Design the carrier for the pan bearings of an outdoor camera head. It is built up round a fixed spindle on the bench, then goes into the head's cast body from below.

Heights are from the carrier's underside. A shaft seal, 52 x 72 x 8, lies at 0 to 8 mm. Two angular contact bearings, 45 x 68 x 12, back to back, lie at 9 to 21 and 41 to 53. A separate spacer of 19.98 mm between their inner rings sets the preload against 20.00 mm between the outer ones.

The body offers a face at 6 mm, a bore of 80 H7 above it, and four M5 threads on a 95 mm circle. That bore must be sealed with an O-ring of 2.5 mm cord. A magnet ring, 76 mm across, stands still on the spindle from 54 mm upward.

Wind puts 51 Nm across the bearings. The underside sees damp air, -50 to +60 deg C. 3,000 a year.

Both bearing seats, the seal's seat and the outside must share one axis, so this is a turned part. I take 6061-T6 tube and hard anodise it against the damp.

The bearings are seated at 68 mm less 0.02 mm, a tight fit at 20 deg C. Between them a shoulder 20 mm long narrows the bore to 62 mm. It gives each outer ring 3 mm to lean on, and its length against the spacer's 19.98 mm makes the preload. At +60 deg C the aluminium outgrows the steel rings by 0.03 mm, which leaves about 0.01 mm of play round them; the preload still presses them against the shoulder. The wall round the bearings is 6 mm.

The O-ring's groove is 2 mm deep and 3.15 mm wide, which squeezes the cord by a fifth. It lies above the flange, so water that creeps along the face stops there, and 4 mm of wall remain behind it.

A flange 107 mm across and 6 mm thick has four 5.5 mm holes for the M5 screws. The top ends at 53 mm, flush with the upper bearing and 1 mm under the magnet ring.

The part in CadQuery (millimetres):

```python
"""Pan cartridge. Holds both pan bearings and the seal. It is built up round the spindle on the bench, and goes into the body from below. Its underside is at z = 135."""

import math
import cadquery as cq

HOUSED = 0.02
CLEARANCE = {3: 3.4, 4: 4.5, 5: 5.5, 6: 6.6}
PAN_BEARING = (45, 68, 12)
PAN_BEARINGS_Z = (144, 176)
PAN_SEAL = (52, 72, 8)  # DIN 3760
CARTRIDGE_D, CARTRIDGE_FLANGE, CARTRIDGE_Z, CARTRIDGE_CIRCLE, CARTRIDGE_LIP = 80, 107, (135, 141), 95, 62
CORD_GROOVE = (2, 3.15)
CARTRIDGE_CORD_Z = 146
CARTRIDGE_TOP = PAN_BEARINGS_Z[1] + PAN_BEARING[2]


def polar(radius, degrees, centre=(0, 0)):
    return centre[0] + radius * math.cos(math.radians(degrees)), centre[1] + radius * math.sin(math.radians(degrees))


def turned(points):
    """A solid of revolution about z through (radius, z)."""
    return cq.Workplane("XZ").polyline(points).close().revolve(360, (0, 0), (0, 1))


CARTRIDGE_SCREWS = [polar(CARTRIDGE_CIRCLE / 2, 45 + 90 * k) for k in range(4)]


def cord_groove(r, z):
    """An O-ring's groove in an outline that rises at radius r."""
    depth, width = CORD_GROOVE
    return [(r, z), (round(r) - depth, z), (round(r) - depth, z + width), (r, z + width)]


def cartridge_outlines():
    """The outside from the flange up, and the bore from the top down."""
    (foot, face), top, (low, high), width = CARTRIDGE_Z, CARTRIDGE_TOP, PAN_BEARINGS_Z, PAN_BEARING[2]
    rim, pilot, seat, seal, lip = CARTRIDGE_FLANGE / 2, (CARTRIDGE_D - 0.03) / 2, (PAN_BEARING[1] - HOUSED) / 2, PAN_SEAL[1] / 2, CARTRIDGE_LIP / 2
    stop = foot + PAN_SEAL[2]
    outside = [(rim, foot), (rim, face), (pilot, face), *cord_groove(pilot, CARTRIDGE_CORD_Z), (pilot, top - 1), (pilot - 1, top)]
    inside = [(seat + 0.5, top), (seat, top - 0.5), (seat, high), (lip, high), (lip, low + width), (seat, low + width), (seat, stop + 0.5), (seat + 0.5, stop), (seal, stop), (seal, foot + 0.8), (seal + 0.5, foot)]
    return outside, inside


outside, inside = cartridge_outlines()
result = (
    turned(outside + inside)
    .copyWorkplane(cq.Workplane("XY", origin=(0, 0, CARTRIDGE_Z[1])))
    .pushPoints(CARTRIDGE_SCREWS)
    .hole(CLEARANCE[5], CARTRIDGE_Z[1] - CARTRIDGE_Z[0])
)
```
